The link between a solenoid's plunger and the starter's shift lever: it pulls the lever, and gives when the pinion is blocked.

Datum is the plunger's mouth. Inward there is a blind pocket, 15 mm in diameter and 28 mm deep. A steel ring with an 8.8 mm bore lies from 1 to 3 mm inside the mouth; it is fitted last, over the hook's outer end. A spring (11 mm inside, 14.2 mm outside, 22 mm long as fitted) pushes from the ring toward the pocket's floor and must hold the hook there. When the lever is blocked, the hook must be able to come out by 8 mm, and then stop firmly.

The lever is a fork 8 mm thick with a 6 mm slot. It needs 1 mm of play between the mouth and the hook's outer end, which may reach 15 mm out. The worst pull is 360 N, from a jammed lever. Expect grease and 90 °C; 200,000 a year.

Moulding makes flange, stop, neck and head in one piece. Glass-filled nylon (PA6-GF30) has the strength and slides in the fork.

- The flange, 14.6 × 3 mm, rests on the pocket's floor and seats the spring.
- The shank is 10 mm, 0.5 mm a side inside the spring. It ends 17 mm up, and the ring starts at 25 mm, so its shoulder stops the hook after 8 mm.
- Beyond that nothing exceeds 8.5 mm, so the ring passes over.
- The neck is 5.6 mm for the 6 mm slot and leaves 9 mm between mouth and head. With the bore inside it, 360 N over 20 mm² is 18 MPa.
- A stepped core pin hollows the piece to within 3 mm of its tip and evens the walls.
- The gate sits on a flat 0.6 mm deep in the flange, so its stub can't rub in the pocket.

Weak spot: between its rounded edges, the flat under the head is only 0.45 mm wide. The jam load needs a test.

The model, in CadQuery:

```python
"""Hook.

z = 0 is the pocket's floor, 28 mm inside the plunger's mouth, and z points outward.
Sizes named *_Z are stations from the rear end of the solenoid's case, with the plunger 18 mm short of the magnet's core.
"""

from math import radians, tan
import cadquery as cq

HOOK_GIVE = 8
NOSE_Z = 77.5
POCKET_L = 28
BEARING_T = 2
LIP_T = 1
BEARING_Z = NOSE_Z - LIP_T - BEARING_T
HOOK_Z = NOSE_Z - POCKET_L
HEAD_D, HEAD_L, NECK_D, NECK_L, HOOK_OUT, HOOK_EDGE = 8.5, 4, 5.6, 9.5, 13, 0.5
FLANGE_D, FLANGE_T, SHANK_D = 14.6, 3, 10
HOOK_FLAT = 0.6  # the flange is gated on a flat so deep, and the gate's stub can't rub in the plunger
HOOK_L = POCKET_L + HOOK_OUT
HOOK_CORE = [(5.5, 15), (4, 25), (2.2, 38)]  # diameter and depth of each step
DRAFT = 1
SLOPE = tan(radians(DRAFT))


stop, head = BEARING_Z - HOOK_GIVE - HOOK_Z, HOOK_L - HEAD_L
neck, lean = head - NECK_L, 0.05  # the shoulders lean, for draft across the parting; only the stop is square, to meet the ring
section = cq.Sketch().polygon([
    (0, 0), (FLANGE_D / 2, 0), (FLANGE_D / 2, FLANGE_T - lean), (SHANK_D / 2, FLANGE_T), (SHANK_D / 2, stop),
    (HEAD_D / 2, stop), (HEAD_D / 2, neck - lean), (NECK_D / 2, neck), (NECK_D / 2, head),
    (HEAD_D / 2, head + lean), (HEAD_D / 2, HOOK_L - 2 * lean), (0, HOOK_L), (0, 0),
])
for x, z in [(FLANGE_D / 2, 0), (NECK_D / 2, neck), (NECK_D / 2, head), (HEAD_D / 2, head), (HEAD_D / 2, HOOK_L)]:
    section = section.vertices(cq.selectors.NearestToPointSelector((x, z, 0))).fillet(HOOK_EDGE).reset()
hook = cq.Workplane("XZ").placeSketch(section).revolve(360, (0, 0, 0), (0, 1, 0))

for d, depth in HOOK_CORE:
    hook = hook.cut(cq.Workplane(obj=cq.Solid.makeCone(d / 2 + depth * SLOPE / 2, d / 2, depth)))

# the gate's flat, drafted both ways from the parting
r, flat = FLANGE_D / 2, FLANGE_D / 2 - HOOK_FLAT
gate = (
    cq.Workplane("XY")
    .polyline([(0, flat), (r, flat - r * SLOPE), (r, FLANGE_D), (-r, FLANGE_D), (-r, flat - r * SLOPE)])
    .close()
    .extrude(FLANGE_T)
)

result = hook.cut(gate)
```
